Job: pinch a bare stranded cable up against a fixed current bar when an M4 screw is turned. The screw's tip stands on the bar, so this part climbs the thread.

Heights are from the circuit board, mm.
- Bar: 5.4 wide, 1.6 thick, underside at 11.2, passing through the part from the rear.
- Screw: M4 x 12, vertical, tip at 12.8, head underside at 24.8.
- Guide pocket round the screw's axis: 8.0 wide and 7.6 along the cable at its narrowest.
- Cable throat in the plastic in front: 5.8 wide, from 5.2 to 11.2. Fully open, the clamp must leave all of it free; closed, it must reach the bar, and no cable may slip in below it.

At 1.2 N m the screw pulls with 1.5 kN. Salt air. The converter has four of these clamps, so 80,000 a year.

A closed frame can't spread under 1.5 kN as a folded strip with a joint could. At 80,000 a year metal injection moulding makes it in one piece; the thread is tapped afterwards and the part is zinc plated.

Outside it is 7.8 x 7.4 mm, 0.1 clear in the pocket, which stops it turning. The window is as wide as the throat, 5.8, so the sides are about 1 mm thick: 750 N on 7.2 mm² is just over 100 MPa. The floor is 2.6 mm thick. With the wire in one line at mid-span it sees 1,500 x 6.8 / 4 over 8.3 mm³, about 300 MPa, so 42CrMo4 needs no hardening.

The roof is 4 mm thick, for more than five turns of thread. A cross ridge stands 0.3 mm above the floor to bite the strands; open, its top is level with the throat. A 1 mm apron hangs in front. After the full 6 mm rise it leaves only 0.9 mm of throat open below.

The part in OpenSCAD (millimetres):

```openscad
// Clamp cage.

$fn = 96;

GAP = 0.2;
THROAT = [5.8, 6];
// drawn open, the ridge on its floor level with the throat
CAGE_FLOOR = 4.9;
RIDGE = 0.3;
LIFT = 6;
CAGE_W = 7.8;
CAGE_L = 7.4;
CAGE_ROOF = 4;
CAGE_SOLE = 2.6;
CAGE_R = 0.2;
APRON_Z = 0.1;
APRON_T = 1;
M4 = 4;
BAR_T = 1.6;
TONGUE_Z = CAGE_FLOOR + RIDGE + LIFT;
TIP_Z = TONGUE_Z + BAR_T;
DRAFT = 0.5;
eps = 0.01;

// A rounded upright panel by its sides at y = 0, drawn from y0 to y1; it widens along y by the draft.
module panel(x0, x1, z0, z1, y0, y1, draft) {
    hull()
        for (x = [x0 + CAGE_R, x1 - CAGE_R], z = [z0 + CAGE_R, z1 - CAGE_R])
            translate([x, y0, z])
                rotate([-90, 0, 0])
                    cylinder(h = y1 - y0, r1 = CAGE_R + y0 * tan(draft), r2 = CAGE_R + y1 * tan(draft));
}

// The cage is cored out under its sole, from the rear up to the apron.
module cage_hollow() {
    translate([0, APRON_T - CAGE_L / 2, 0])
        panel(0.1 - THROAT[0] / 2, THROAT[0] / 2 - 0.1, -2, CAGE_FLOOR - CAGE_SOLE, 0, CAGE_L, DRAFT);
}

// A closed frame as wide inside as the throat; the bar lies under its roof. As it rises, its apron shuts the throat below it.
module cage_blank() {
    difference() {
        hull()
            for (m = [0, 1])
                mirror([0, m, 0])
                    panel(-CAGE_W / 2, CAGE_W / 2, APRON_Z, TIP_Z + CAGE_ROOF, 0, CAGE_L / 2, -DRAFT);
        for (m = [0, 1])
            mirror([0, m, 0])
                panel(-THROAT[0] / 2, THROAT[0] / 2, CAGE_FLOOR, TIP_Z, -eps, CAGE_L / 2 + eps, DRAFT);
        cage_hollow();
    }
    // a cross ridge bites into the strands
    top = 3 / 2 - 2 * RIDGE / tan(25);
    translate([0, 0, CAGE_FLOOR - RIDGE])
        rotate([90, 0, 90])
            linear_extrude(height = THROAT[0] + 2 * GAP, center = true)
                polygon([[-3 / 2, 0], [3 / 2, 0], [top, 2 * RIDGE], [-top, 2 * RIDGE]]);
}

// A through hole with a 90 degree countersink, down from z = 0.
module countersink_hole(radius, sink_radius, depth) {
    translate([0, 0, -depth])
        cylinder(h = depth + eps, r = radius);
    translate([0, 0, -sink_radius])
        cylinder(h = sink_radius + eps, r1 = 0, r2 = sink_radius + eps);
}

difference() {
    cage_blank();
    translate([0, 0, TIP_Z + CAGE_ROOF])
        countersink_hole(M4 / 2, M4 / 2 + 0.3, CAGE_ROOF + 1);
}
```
